Where a surgical robot's arm rises out of its cart, spilled saline must not run down the gap into the electronics.

- The arm's first joint is an upright painted cylinder, 120 mm in diameter. It turns up to 360° either way, at up to 180° a second.
- A fixed plastic collar surrounds it. The collar's flat top runs from 124 to about 128.5 mm in diameter, then falls away.
- On one side the joint's branch reaches out over the collar and turns with the joint. The rubber band round the branch passes 1.95 mm above the collar's flat top.
- The part must add no noticeable drag and must not mark the paint.
- The collar is in two halves, which must still pull out sideways for service.
- It is wiped with disinfectant every day.
- One per robot, 60 a year.

The gap is 2 mm wide and one side of it turns, so the seal should hold on to one side and only cover the other. A flat ring that turns with the arm does this without rubbing.

It is EPDM, 1 mm thick, laser cut from sheet. The hole is 117 mm, so the ring is stretched by 3 mm on the 120 mm cylinder. A stretch of only 0.6 mm would be too little: cut rubber of this size can be 0.3 mm out, and 20 °C of warmth grows it about 0.3 mm more than the aluminium cylinder. A loose ring sinks onto the collar and lets saline run down behind it.

Of the 3 mm, about 2.4 mm is left even in that case. The ring still grips gently, with no clip or glue, and stays there when the collar's halves are pulled out beneath it. Its outside then grows to about 133 mm on the arm, which touches nothing.

The outside is 130 mm, just past the collar's flat top. The ring therefore covers the gap and the whole flat, and drips fall outside. It is set 0.6 mm clear of the collar, so it adds no drag, and 0.35 mm is left between it and the branch's band. This sheds spills; it does not seal against standing water.

The part in CadQuery (millimetres):

```python
"""Collar seal. Grips the first joint's barrel, turns just clear of the collar, and sheds spills over its gap."""

import cadquery as cq

barrel = 120  # housing, outside

outside = barrel + 10
inside = barrel - 3  # stretched on: still grips when cut 0.3 too large and warm
long = 1

result = cq.Workplane("XY").circle(outside / 2).circle(inside / 2).extrude(long)
```
